On the left flank of a walking plush toy, cranks and links turn between the body and the coat. This piece shuts them in and gives the flank its rounded shape. x runs outward from the mid-plane, y rearward from the crank, z up from the floor, in mm.
- Seats on the body's flat side at x 17.3.
- Four tabs, 1.5 high, locate it from inside: outer faces at z 26.6 (y ±15), z 71.3 (y 22), and z 61.1 at y −32, there sloping 27° down to the front.
- Two posts at y ±32.5, z 48 end at x 32.6, 5.3 across, with a 1.8 bore. Legs rock on them, with hubs that reach x 30.6. The posts' ends are to be held.
- Moving parts reach x 31.4; the crank and the link ends on it sweep a radius of 8.3 about z 56.
- Legs swing through y ±21.5 to ±43.5 at z 25.6. Higher up their outer edge draws in, to y ±42 and within x 27 at z 30.5.
- The coat allows x 34.5, and x 37 round the posts.
- A hand squeezes it with 40 N.
- 300,000 a year.

A shallow ABS injection moulding, open toward the body, does it all with 0.9 mm walls. Its outer face lies at x 33.5, which leaves 1.2 mm over the moving parts. An 8 mm rounding keeps edges from showing through the coat.

The rim drops over the four tabs. Each post enters a socket 1.8 mm deep and 5.4 across, which stops 0.2 mm short of the leg's hub, and a screw through a 2.5 mm hole pulls the cover onto it. The screw's head, 1.9 mm high, reaches x 35.4, where the coat has room for it. The lower corners are cut away to z 31 for the legs.

Between the posts the wall spans 65 mm, and a squeeze there could push it onto the crank. So a prop, 2.8 mm thick at its root, reaches from the wall to the body at y 2, z 43, below the crank's sweep. At 15.3 mm long it buckles near 170 N, well above the 40 N of a hand.

The part in CadQuery (millimetres):

```python
"""Left side cover."""

import math
import cadquery as cq

HIP_Y, HIP_Z = 32.5, 48
WALL = 0.9
DRAFT = 1
RIB_DRAFT = 0.6
CLEAR_D = 2.5
HIP_POST = 5.6
SHELL_X = 17.3
FLOOR_Z = 25.5
SHELL_END = 46.5
SIDE_X, SIDE_EDGE, SIDE_TOP, SIDE_PROP = 33.5, 8, 72.3, (2, 43)  # the side covers give the trunk its shape, and shut in cranks, links and hips
SIDE_OUTLINE = [(0.3 - SHELL_END, FLOOR_Z + 0.1, 8.5), (SHELL_END - 0.3, FLOOR_Z + 0.1, 8.5), (SHELL_END - 0.3, SIDE_TOP, 12), (-12, SIDE_TOP, 20), (0.3 - SHELL_END, 55, 10)]
SIDE_SOCKET = 1.8
LEG_ROOM = 11.2
LEG_NOTCH_Z = 31


def rounded(corners):
    """A flat outline from corners (u, v) or (u, v, radius)."""
    points = [corner[:2] for corner in corners]
    shape = cq.Sketch().polygon(points + points[:1])
    for corner in corners:
        if len(corner) > 2:
            nearest = cq.selectors.NearestToPointSelector((corner[0], corner[1], 0))
            shape = shape.reset().vertices(nearest).fillet(corner[2])
    return shape.reset()


def inset(outline, wall):
    return cq.Sketch().face(outline.wires().val().offset2D(-wall)[0])


def across(outline, x0, x1, draft=RIB_DRAFT, edge=0):
    """A side-view outline drawn from x0 to x1, smaller toward x1; edge rounds its far end."""
    body = cq.Workplane("YZ", origin=(x0, 0, 0)).placeSketch(outline).extrude(x1 - x0, taper=draft)
    return body.faces(">X").edges().fillet(edge) if edge else body


def pin(y, z, x0, x1, d, draft=RIB_DRAFT):
    """A boss or core pin, d across at x0 and smaller toward x1."""
    at, way, length = cq.Vector(x0, y, z), cq.Vector(x1 - x0, 0, 0), abs(x1 - x0)
    if not draft:
        return cq.Solid.makeCylinder(d / 2, length, at, way)
    return cq.Solid.makeCone(d / 2, d / 2 - length * math.tan(math.radians(draft)), length, at, way)


def lead_in(y, z, x, way, d, size=0.3):
    """The chamfer at the mouth of a hole that runs along way."""
    return cq.Solid.makeCone(d / 2 + size, d / 2 - 0.1, size + 0.1, cq.Vector(x, y, z), cq.Vector(way, 0, 0))


SIDE_IN = SIDE_X - WALL


def side_block(wall=0):
    outer = rounded(SIDE_OUTLINE)
    return across(inset(outer, wall) if wall else outer, SHELL_X, SIDE_X - wall, DRAFT, SIDE_EDGE - wall)


def make_left_side_cover():
    near, top = HIP_Y - LEG_ROOM, LEG_NOTCH_Z
    cover = side_block().cut(side_block(WALL))
    for end in (-1, 1):
        notch = [(near, FLOOR_Z - 1), (near, top, 1), (SHELL_END + FLOOR_Z - top, top, 1), (SHELL_END + 1, FLOOR_Z - 1)]
        cover = cover.cut(across(rounded([(end * y, *rest) for y, *rest in notch]), SHELL_X, SIDE_X))
        mouth = SIDE_IN - SIDE_SOCKET  # socket for the hip's post, and the hole for its screw
        cover = (
            cover.union(pin(end * HIP_Y, HIP_Z, SIDE_IN, mouth, HIP_POST + 2 * WALL, 2))
            .cut(pin(end * HIP_Y, HIP_Z, mouth, SIDE_IN, HIP_POST - 0.2))
            .cut(lead_in(end * HIP_Y, HIP_Z, mouth, 1, HIP_POST - 0.2))
            .cut(pin(end * HIP_Y, HIP_Z, SIDE_IN, SIDE_X, CLEAR_D, 0))
        )
    return cover.union(pin(*SIDE_PROP, SIDE_IN, SHELL_X, 2.8))  # bears on the shell, so that a hand's grip can't press the cover onto the crank


result = make_left_side_cover()
```
